- Job: the front and back horizontals, low and high, of a machine cabinet's frame.
- Each end butts against a 40 x 40 post; the posts' facing sides are 1020 mm apart.
- The posts have T-slots with an 8 mm mouth and a 4.5 mm lip towards the rail, and a 7 mm hole on the rail's axis that lets a key through.
- A 40 x 40 cross rail meets the inner side at 510 mm from either end. An M8 button head on its end must be held by this rail and be reachable with a 5 mm key.
- A deck and a wall are attached to it with M5 screws; more fixings are added later for one customer, anywhere along it.
- Load: up to 500 N spread along the length.
- Indoors, with splashes of glue and solvent.
- 240 a year.

Fixings at places that aren't known yet call for a slot on every side, so the rail is stock 40 x 40 profile, sawn to 1020 mm and drilled in a jig. A plain tube would need a new tapped hole for each extra.

The profile's central bore is tapped M8, 20 mm deep, at both ends. A button screw in each end slides its head down the post's slot and is tightened through the post's hole. Nothing is welded, and the frame can be squared before it is locked.

One 7 mm hole goes right through at mid-length, so that a key reaches the cross rail's end screw in the same way.

The section has about 108,000 mm⁴. With 500 N spread over it, it sags 5 × 500 × 1020³ / (384 × 69,000 × 108,000) = 0.9 mm at about 12 MPa, which sheet panels and a deck tolerate.

The model, in build123d:

```python
"""Long rail."""

from functools import cache
from build123d import *

X, Y, Z = Vector(1, 0, 0), Vector(0, 1, 0), Vector(0, 0, 1)
CUT = Mode.SUBTRACT
ORIGIN = (0, 0, 0)
G18, G14, G38, G34, G1 = 9.728, 13.157, 16.662, 26.441, 33.249  # ISO 228 pipe threads, major diameters
CORE = {3: 2.5, 4: 3.3, 5: 4.2, 6: 5, 8: 6.8, 10: 8.5, 12: 10.2, 24: 22.5, G18: 8.8, G14: 11.8, G38: 15.25, G34: 24.5, G1: 30.75}


def facing(point, way=Z, across=None):
    """A place at the point, with its z axis along way and its x axis along across."""
    return Location(Plane(point, across or (Y if abs(way.X) > 0.999 else X - way * way.X), way))


PROFILE = 40  # T-slot profile 40 x 40, slot 8
SLOT_SHAPE = [(4.1, 20), (4.1, 15.5), (10, 15.5), (10, 12.3), (5.5, 7.8)]  # half a slot, from its mouth to its floor
CORNER_VOID, CORNER_VOID_AT, PROFILE_CORNER = 6, 15, 3
KEY_HOLE = 7  # lets a key reach a rail's end screw
CAB_W = 1100
LONG_RAIL_L = CAB_W - 2 * PROFILE


def rod(d, length, points=(ORIGIN,), way=Z, mode=Mode.ADD):
    with Locations(*[facing(p, way) for p in points]):
        Cylinder(d / 2, length, align=(Align.CENTER, Align.CENTER, Align.MIN), mode=mode)


def hole(d, depth, points=(ORIGIN,), way=Z):
    """Flat-bottomed or through, from points on a face that looks along way."""
    rod(d, depth, points, -way, CUT)


@cache
def profile_section():
    with BuildSketch() as section:
        RectangleRounded(PROFILE, PROFILE, PROFILE_CORNER)
        with PolarLocations(0, 4):
            Polygon(*SLOT_SHAPE[::-1], *[(-u, v) for u, v in SLOT_SHAPE], align=None, mode=CUT)
        with GridLocations(2 * CORNER_VOID_AT, 2 * CORNER_VOID_AT, 2, 2):
            RectangleRounded(CORNER_VOID, CORNER_VOID, 1.5, mode=CUT)
        Circle(CORE[8] / 2, mode=CUT)
    return section.sketch


@cache
def make_frame_rail(length):
    with BuildPart() as rail:
        extrude(profile_section(), amount=length, dir=Z)
        hole(8, 20, way=-Z)  # M8 for the end screws
        hole(8, 20, [(0, 0, length)])
        if length == LONG_RAIL_L:
            hole(KEY_HOLE, PROFILE, [(PROFILE / 2, 0, length / 2)], X)
    return rail.part


result = make_frame_rail(LONG_RAIL_L)
```
